- Closes the underside of a double-walled cold shroud that surrounds the vapour's path in a vacuum chamber. Liquid nitrogen fills the space between the walls.
- Datum: the lower edges of both walls, which stand on this part, on the shroud's axis.
- The outer wall is 360 mm outside, the inner wall 327 mm inside. Both are rolled from 1.52 mm 304L sheet and are 224 mm high.
- Vapour rises through the middle, so the inner wall's full opening must stay free.
- Load: about one atmosphere in the nitrogen space against vacuum outside.
- Temperature: 77 K in use, 150 °C in a bake. A leak would let nitrogen into a chamber that must reach 2e-10 mbar.
- The finished shroud is lifted into the chamber through a 406 mm opening.
- Five a year.

Every seam here parts liquid nitrogen from ultra-high vacuum, so I want as few as possible. The ring is laser-cut in one piece, with no joint of its own, and needs only a weld to each wall. Its edges, 360 and 327 mm across, lie flush with the walls' vacuum faces, where both welds can be reached.

The material is 304L, like the walls. It stays tough at 77 K and shrinks with them, so cooling does not strain the welds.

Pressure does not decide the thickness. The ring spans 13.5 mm between the walls, and at 3.04 mm the stress is 0.101 × 13.5² / (2 × 3.04²) = 1 MPa. What the ring does add is shape: it is 16.5 mm wide in its own plane, far stiffer against going oval than a 1.52 mm wall, and so holds both rolled walls round and concentric for welding. It is electropolished with the shroud.

The model, in build123d:

```python
"""Shroud bottom ring. Its origin lies on the underside; the walls stand on the upper face, at z = 3.04."""

from build123d import *

SHROUD_OD = 360
SHROUD_ID = 327
RIM = 3.04
BASE, CUT = (Align.CENTER, Align.CENTER, Align.MIN), Mode.SUBTRACT


def disc(d, z0, z1, *at, mode=Mode.ADD):
    with Locations(*[(x, y, z0) for x, y in at or [(0, 0)]]):
        Cylinder(d / 2, z1 - z0, align=BASE, mode=mode)


def bore(d, z0, z1, *at):
    disc(d, z0, z1, *at, mode=CUT)


od = SHROUD_OD
hole = SHROUD_ID
length = RIM
lead_in = 0

with BuildPart() as piece:
    disc(od, 0, length)
    if lead_in:
        chamfer(piece.edges().filter_by(GeomType.CIRCLE), lead_in)
    if hole:
        bore(hole, 0, length)

result = piece.part
```
